A robot's turret may turn 154 degrees each way from straight ahead, and then has to meet something solid. That something is your part, which stands still on a 3 mm deck. Measure from the turret's axis, with x forward and z up from the deck.

The turret carries a round screw head, 10 mm across, on a radius of 37 mm. It reaches from z 1.2 to 7.2; a washer 12 mm across lies on top of it. The deck has two 4.5 mm holes at x -35.5, y ±5.5, countersunk from below. Limit switches stand nearby, and their inner faces are 43.5 mm from the axis. The drive's clutch slips at 20 N m, so the head presses with about 540 N. Two robots a year.

The head should land on a flat, square to its path. So both flanks lie on radii of the turret. The head's own half width takes up asin(5/37) = 7.8°, which puts the flanks at ±161.8° for contact at 154°.

It is cut by laser from 6 mm 6061 plate. At that height it overlaps the screw head by 4.8 mm and passes 1.2 mm under the washer. It reaches from 30 to 43 mm radius, so the head meets it near its middle and the switches keep 0.5 mm.

Two M4 threads take countersunk screws from under the deck, M4x8, which enter 5 mm. The push passes 3 mm beside the middle between them, so the worse one carries about 350 N in shear, or 45 MPa on its core. The corners are rounded 1 mm.

CAD program (CadQuery, mm):

```python
"""Turret stop."""

import math
import cadquery as cq

CAP_HEAD = {2: (3.8, 1.5), 2.5: (4.5, 2), 3: (5.5, 2.5), 4: (7, 3), 5: (8.5, 4), 6: (10, 5)}  # ISO 4762: head, key
TURRET_END = 154
PEG_R, PEG_D, LUG_T, LUG_REACH, LUG_SCREWS = 37, 6, 6, (30, 43), [(-35.5, -5.5), (-35.5, 5.5)]  # a screw head under the gear meets a lug on the deck


def polar(r, angle):
    return r * math.cos(math.radians(angle)), r * math.sin(math.radians(angle))


flank = TURRET_END + math.degrees(math.asin(CAP_HEAD[PEG_D][0] / 2 / PEG_R))
near, far = LUG_REACH
lug = (
    cq.Workplane("XY")
    .polyline([polar(near, flank), polar(far, flank), polar(far, -flank), polar(near, -flank)])
    .close()
    .extrude(LUG_T)
    .edges("|Z")
    .fillet(1)
    .faces(">Z")
    .workplane(origin=(0, 0, 0))
    .pushPoints(LUG_SCREWS)
    .hole(4)
)

result = lug
```
